Two profile rails, 20 mm wide and 1,024 long, must lie in one plane on a welded steel box beam whose own surface is not flat enough. Design the seat for one rail; the other side uses it too. From the hub's axis, with x along the beam and y across, the rail runs from x −352 to 672 at y 42, with M5 screws every 60 mm from x −300 to 660. At x −374 to −356 the same seat carries a bearing block with an M6 screw at (−365, 38). The hub's M8 screws drop through 14 mm holes in the beam at (±40, 40) and (±14.6, 54.6), and must stay reachable. The beam is flat to y 62 and its wall is 6 mm thick. Its end near the bearing block is mitred, and on the other side runs from (−374, −45) to (−371, −53). A rail pulls with up to 4.4 kN. Yearly number: 400.

To get two rails into one plane on a welded beam, the metal under them has to be machined after welding. So the seat is a strip of S235, which welds to the beam, laser-cut with 3.9 mm of stock and faced to 4 mm together with its partner.

It is 22 mm wide, 1 mm more than the rail on each side, and 1,046 long, so that the bearing block shares the same faced plane as the rails.

The hub's screws fall partly under the strip. Four notches, 15 mm wide, let them and their key pass: two open inward and two outward, so the strip never parts. The rail then lies over all four, wholly or in part, so these screws are tightened before it goes on, and it must come off to reach them again.

The M5 holes are tapped through pad and beam wall in line, which gives 10 mm of thread. If four screws near the blocks share the pull, each takes 1.1 kN. Both sides use the same blank, one turned over. One corner is cut off, 6 mm along and 8 mm across, because the beam's mitred end runs there on the other side.

The model, in FreeCAD:

```python
"""Slide rail pad. Seats a rail and one side of the tail block; the other pad is the same blank turned over."""

import math
import FreeCAD as App
import Part
from FreeCAD import Vector

RING = dict(bore=90, outside=210, wide=25, track=147.5, inner=113, outer=187)  # crossed roller bearing
SLIDE_PAD, SLIDE_PAD_HALF = 4, 11  # welded on for the rails: thickness as faced, half the width
SLIDE_RAIL_Y, SLIDE_RAIL_X = 42, (-352, 672)
SLIDE_RAIL_HOLES = [-300 + 60 * k for k in range(17)]
SLIDE_TAIL_X = (-374, -356)
TAIL_SCREW_Y = 38
Z = Vector(0, 0, 1)


def circle_of(d, angles, z=0, centre=(0, 0)):
    """Points on a hole circle; a count gives even steps from 0."""
    angles = [360 * k / angles for k in range(angles)] if isinstance(angles, int) else angles
    return [(centre[0] + d / 2 * math.cos(math.radians(a)), centre[1] + d / 2 * math.sin(math.radians(a)), z) for a in angles]


def drill(shape, points, out, d, depth):
    """Holes from points on the face that looks along out."""
    return shape.cut([Part.makeCylinder(d / 2, depth, Vector(*p), -out) for p in points])


def notch(x, y, side, r, reach, depth):
    """A slot with a round end about (x, y), open towards side (1 or -1) along y."""
    start, end = Vector(x - r, y, 0), Vector(x + r, y, 0)
    far = Vector(0, side * reach, 0)
    edges = [
        Part.LineSegment(start, start + far).toShape(),
        Part.LineSegment(start + far, end + far).toShape(),
        Part.LineSegment(end + far, end).toShape(),
        Part.Arc(end, Vector(x, y - side * r, 0), start).toShape(),
    ]
    return Part.Face(Part.Wire(edges)).extrude(Z * depth)


HUB_ANGLES = [15 + 30 * k for k in range(12)]

inner, outer, tail = SLIDE_RAIL_Y - SLIDE_PAD_HALF, SLIDE_RAIL_Y + SLIDE_PAD_HALF, SLIDE_TAIL_X[0]
corners = [(tail, inner), (SLIDE_RAIL_X[1], inner), (SLIDE_RAIL_X[1], outer), (tail + 6, outer), (tail, outer - 8)]
points = [Vector(x, y, 0) for x, y in corners]
pad = Part.Face(Part.makePolygon(points + points[:1])).extrude(Z * SLIDE_PAD)
for x, y, _ in circle_of(RING["inner"], HUB_ANGLES[1:5]):  # notches for the hub's screws
    pad = pad.cut(notch(x, y, -1 if y < SLIDE_RAIL_Y else 1, 7.5, 30, SLIDE_PAD))
pad = drill(pad, [(x, SLIDE_RAIL_Y, SLIDE_PAD) for x in SLIDE_RAIL_HOLES], Z, 5, SLIDE_PAD)
pad = drill(pad, [(sum(SLIDE_TAIL_X) / 2, TAIL_SCREW_Y, SLIDE_PAD)], Z, 6, SLIDE_PAD)

result = pad
Part.show(result)
```
